This piece joins one end of a robot's guiding handle to a load cell. Datum: the handle tube's axis runs along y at x = z = 0; y = 0 is the front face of a 5 mm bulkhead.

- The tube is 18 diameter, comes from the front and ends at y = 49. It has a 4.2 cross hole along x at y = 42.
- The load cell stands behind the bulkhead: front face at y = 5, 30 wide, lower end at z = 18, M6 threads at x = ±7.5, z = 30.
- The bulkhead's slot has edges at x = ±13 from z = -15 to 15. It is 33 wide above, up to z = 48, and below z = -19, where it is open at the bulkhead's lower edge, so the piece can be pushed up into it from below. Its edges must stop the piece after 0.25 mm fore or aft.
- Room: a panel at y = -12, a printer at y = 55. A key reaches the cross hole only from -x.

A hand may put 200 N along y on this side, 162 above the tube's axis. Ten a year.

It needs a close bore and accurate grooves in one piece, so I mill it from 6061 bar.

The body is 30 mm square and 56 mm long, bored 18.1 mm, which leaves 6 mm of wall, and 3.4 mm at the grooves. A tab 12 mm thick rises 30 mm at the front and lies on the cell, held by two M6 screws. The weakest section is at those screws' holes. It carries up to 200 × 132 = 26 N m, about 85 MPa, well under 6061's yield.

A groove runs up each side, 2.5 mm deep and 5.5 mm wide. The 5 mm bulkhead stands in it with 0.25 mm on either face, so the bulkhead takes an overload before the cell bends further. The groove's floor stays 0.5 mm off the slot's edge, so it can't rub.

The cross hole is 4.5 mm on the -x side and tapped M4 on the other; one screw locks the tube.

CAD program (build123d, mm):

```python
"""Right socket. Here y = 0 is the tab's front face, 7 mm ahead of the bulkhead's front face."""

from build123d import *

ELBOW_Z = 505
ELBOW_D = 18
BULKHEAD_T = 5
CELL = (30, 22, 130)
CELL_Z = 523
CELL_HOLES = (15, 106)
SOCKET_L = 56
SOCKET_TAB_T = 12
SOCKET_TAB_H = 30
SOCKET_SCREW = 7
OVERLOAD_GAP, OVERLOAD_DEPTH = 0.25, 2.5  # a cell bends 0.3 at its rated load
TUBE_PLAY = 0.1
CLEAR = {2: 2.4, 3: 3.4, 4: 4.5, 5: 5.5, 6: 6.6, 8: 9}
LEAD_IN = 0.5
DOWN = (Align.CENTER, Align.CENTER, Align.MAX)
SIDES = (-1, 1)


def facing(point, way):
    """A place at point whose z axis runs along way."""
    return Plane(point, z_dir=way).location


def holes(places, d, depth=None):
    """Holes along each place's z axis: right through, or flat-bottomed to a depth."""
    with Locations(*places):
        if depth:
            Cylinder(d / 2, depth, align=DOWN, mode=Mode.SUBTRACT)
        else:
            Hole(d / 2)


def lead_in(places, d):
    """Chamfers the mouths of holes."""
    with Locations(*places):
        Cone(d / 2 - LEAD_IN, d / 2 + LEAD_IN, 2 * LEAD_IN, align=DOWN, mode=Mode.SUBTRACT)


def box_between(xs, ys, zs, mode=Mode.ADD):
    with Locations((min(xs), min(ys), min(zs))):
        Box(abs(xs[1] - xs[0]), abs(ys[1] - ys[0]), abs(zs[1] - zs[0]), align=Align.MIN, mode=mode)


def rounded(points, radius):
    """A polygon with round corners: one radius, or one for each corner."""
    radii = radius if isinstance(radius, list) else [radius] * len(points)
    with BuildSketch() as outline:
        Polygon(*points, align=None)
        for point, r in zip(points, radii):
            if r:
                fillet(outline.vertices().sort_by_distance((*point, 0))[0], r)
    return outline.sketch


def across(sketch, half, plane=Plane.YZ, mode=Mode.ADD):
    """Extrudes a sketch to both sides of an upright plane."""
    extrude(plane * sketch, amount=half, both=True, mode=mode)


SOCKET_CELL_Z = CELL_Z + (CELL[2] - CELL_HOLES[1]) / 2 - ELBOW_Z
OVERLOAD_Y = (SOCKET_TAB_T - BULKHEAD_T - OVERLOAD_GAP, SOCKET_TAB_T + OVERLOAD_GAP)


def socket_outline():
    half = CELL[0] / 2
    return rounded([(0, -half), (SOCKET_L, -half), (SOCKET_L, half), (SOCKET_TAB_T, half), (SOCKET_TAB_T, half + SOCKET_TAB_H), (0, half + SOCKET_TAB_H)], 0)


side = -1

half = CELL[0] / 2
with BuildPart() as socket:
    across(socket_outline(), half)
    for s in SIDES:
        box_between((s * (half - OVERLOAD_DEPTH), s * half), OVERLOAD_Y, (-half, half + SOCKET_TAB_H), Mode.SUBTRACT)
    holes([facing((0, 0, 0), (0, 1, 0))], ELBOW_D + TUBE_PLAY)
    lead_in([facing((0, 0, 0), (0, -1, 0))], ELBOW_D + TUBE_PLAY)
    holes([facing((s * CELL_HOLES[0] / 2, 0, SOCKET_CELL_Z), (0, 1, 0)) for s in SIDES], CLEAR[6])
    holes([facing((0, SOCKET_L - SOCKET_SCREW, 0), (1, 0, 0))], 4)
    holes([facing((side * half, SOCKET_L - SOCKET_SCREW, 0), (side, 0, 0))], CLEAR[4], half)

result = socket.part
```
